- Driven half of a treat box that turns about its own axis. It holds its share of 30 g of dry treats and touches food.
- Datum: middle of the box; z along the axis to the driven end, y toward the filling hole.
- Other half: meets at z = 0. Its rim is a socket 4 deep, bore radius 23.8, with two grooves to radius 24.2 at mid-depth, a quarter turn from the hole.
- Trough: radius 26 at z = 0, falling to 19.5 at z = 34.
- Driver: jaws 7.3 apart, open toward y, between z = 35.3 and 38.3. Torque up to 73 mN m.
- Guide round the jaws: radius 7.7. The box must fit in only with its hole toward the opening.
- Soft collar in the hole: neck 25 along z and 23 across, shared equally by both halves; its groove is 2.3 wide.
- The owner lifts the box out to wash it. 20,000 a year.

Food contact, washing and a snap joint all point to PP, injection moulded along the box's axis. Two side cores form the snap ribs.

The outside is 25 mm in radius at the joint and tapers to about 18.5 mm, which keeps 1 mm to the trough. The wall is about 2.4 mm near the joint, where the collar grips it, 2.0 mm at the hole's far edge, and 1.6 mm at the end. At that far edge the collar's 2.3 mm groove has 0.3 mm of play; its sides still hold the collar in, but it doesn't grip there. The inside must come in by 0.5 mm at z = 20, to `box_radius(20) - 2.3`: the wall is then 2.4 mm along the whole hole, and the collar grips at the far edge too.

A 4 mm spigot enters the other half with about 0.1 mm of clearance. Its two short ribs stand 0.35 mm over the bore and snap into the grooves.

The peg is a 7 mm square with a head flared to 9 mm on the hole's side. The flare cannot pass the jaws the wrong way round, so the box goes in only with the hole outward. The head's 7.4 mm arc runs inside the guide. The peg's flanks bear on the jaws at opposite corners, 5.7 mm apart, so at 73 mN m they see about 13 N. The peg can be hollow, with 1.5 mm walls that thin to 1.0 mm where the head meets the square; the torque stresses them there by less than 1 MPa.

CAD program (FreeCAD, mm):

```python
"""Box spigot half."""

import math
import FreeCAD as App
import Part
from FreeCAD import Vector

BOX_R, BOX_END_R, BOX_HALF = 25, 18.5, 34
PEG = 7
PEG_L = 4
KEY_W = 9
KEY_R = 7.4
SPIGOT = 4
MOUTH_L, MOUTH_W, MOUTH_R, FLAP_T = 22, 20, 3, 1.5  # the clear way through the soft collar, along and across the box; FLAP_T is the collar's wall
HOLE_HALF, HOLE_W = MOUTH_L / 2 + FLAP_T, MOUTH_W + 2 * FLAP_T
ORIGIN, AXIS_Z = Vector(0, 0, 0), Vector(0, 0, 1)


def box_radius(x):
    return BOX_R - (BOX_R - BOX_END_R) * (x / BOX_HALF) ** 2


def box_hole():
    """One half of the box's hole."""
    edge = HOLE_W / 2 - 0.05
    top = HOLE_HALF - 0.1
    corners = [(-edge - 0.2, -SPIGOT - 1), (edge + 0.2, -SPIGOT - 1), (edge, top), (-edge, top)]
    points = [Vector(x, 12, z) for x, z in corners]
    hole = Part.Face(Part.makePolygon(points + points[:1])).extrude(Vector(0, 40, 0))
    upper = [e for e in hole.Edges if e.BoundBox.YLength > 39 and e.CenterOfMass.z > top - 0.01]
    return hole.makeFillet(MOUTH_R + FLAP_T, upper)


def key_peg(less=0.0):
    """A square with a flared head toward the hole; the head's arc runs in the guide round the jaws."""
    half, head = PEG / 2 + 0.03 - less, KEY_W / 2 - less
    top = math.sqrt((KEY_R - less) ** 2 - head ** 2)
    low = 1 - half  # the lower corners have a radius of 1
    mid = low - math.sqrt(0.5)
    left = Part.makePolygon([Vector(-head, top, 0), Vector(-half, half, 0), Vector(-half, low, 0)])
    right = Part.makePolygon([Vector(half, low, 0), Vector(half, half, 0), Vector(head, top, 0)])
    return Part.Wire(
        left.Edges
        + [
            Part.Arc(Vector(-half, low, 0), Vector(mid, mid, 0), Vector(low, -half, 0)).toShape(),
            Part.makeLine(Vector(low, -half, 0), Vector(-low, -half, 0)),
            Part.Arc(Vector(-low, -half, 0), Vector(-mid, mid, 0), Vector(half, low, 0)).toShape(),
        ]
        + right.Edges
        + [Part.Arc(Vector(head, top, 0), Vector(0, KEY_R - less, 0), Vector(-head, top, 0)).toShape()]
    )


def peg(section, less, start, end):
    wires = [section(less + draft).translated(Vector(0, 0, z)) for z, draft in ((start, 0), (end, 0.05))]
    return Part.makeLoft(wires, True, True)


def box_half(mouth, peg_section):
    """A tapered cup with its hollow peg; mouth: the corners of its rim, from outside to inside."""
    end = BOX_HALF - 1.6

    # the profile stands toward the hole, so the seam of the rim falls in the hole
    def points(*pairs):
        return [Vector(0, r, z) for r, z in pairs]

    outside = Part.Arc(*points((BOX_R, 0), (box_radius(BOX_HALF / 2) - 0.05, BOX_HALF / 2), (BOX_END_R + 0.3, BOX_HALF - 1)))
    bottom = Part.makePolygon(points((BOX_END_R + 0.3, BOX_HALF - 1), (BOX_END_R - 0.8, BOX_HALF), (0, BOX_HALF), (0, end), (BOX_END_R - 1.2, end)))
    inside = Part.Arc(*points((BOX_END_R - 1.2, end), (box_radius(20) - 1.8, 20), mouth[-1]))
    rim = Part.makePolygon(points(*mouth[::-1], (BOX_R, 0)))
    profile = Part.Wire([outside.toShape()] + bottom.Edges + [inside.toShape()] + rim.Edges)
    cup = Part.Face(profile).revolve(ORIGIN, AXIS_Z, 360)
    cup = cup.fuse(peg(peg_section, 0, BOX_HALF, BOX_HALF + PEG_L))
    return cup.cut(peg(peg_section, 1.5, end, end + PEG_L)).cut(box_hole())


def snap_ribs(r0, r1, z, half_height, angle):
    """Two short ribs on the stepped rim, a quarter turn from the hole."""
    points = [
        Vector(r0, 0, z - half_height),
        Vector(r1, 0, z - half_height + 0.7),
        Vector(r1, 0, z + half_height - 0.7),
        Vector(r0, 0, z + half_height),
    ]
    rib = Part.Face(Part.makePolygon(points + points[:1])).revolve(ORIGIN, AXIS_Z, angle)
    return [rib.rotated(ORIGIN, AXIS_Z, start) for start in (-angle / 2, 180 - angle / 2)]


half = box_half([(23.75, 0), (23.7, 0.4 - SPIGOT), (23.45, 0.1 - SPIGOT), (22.7, 0.1 - SPIGOT), (22.6, 0), (22.5, SPIGOT)], key_peg)
half = half.multiFuse(snap_ribs(23.6, 24.15, -SPIGOT / 2, 1, 20)).removeSplitter()

result = half
Part.show(result)
```
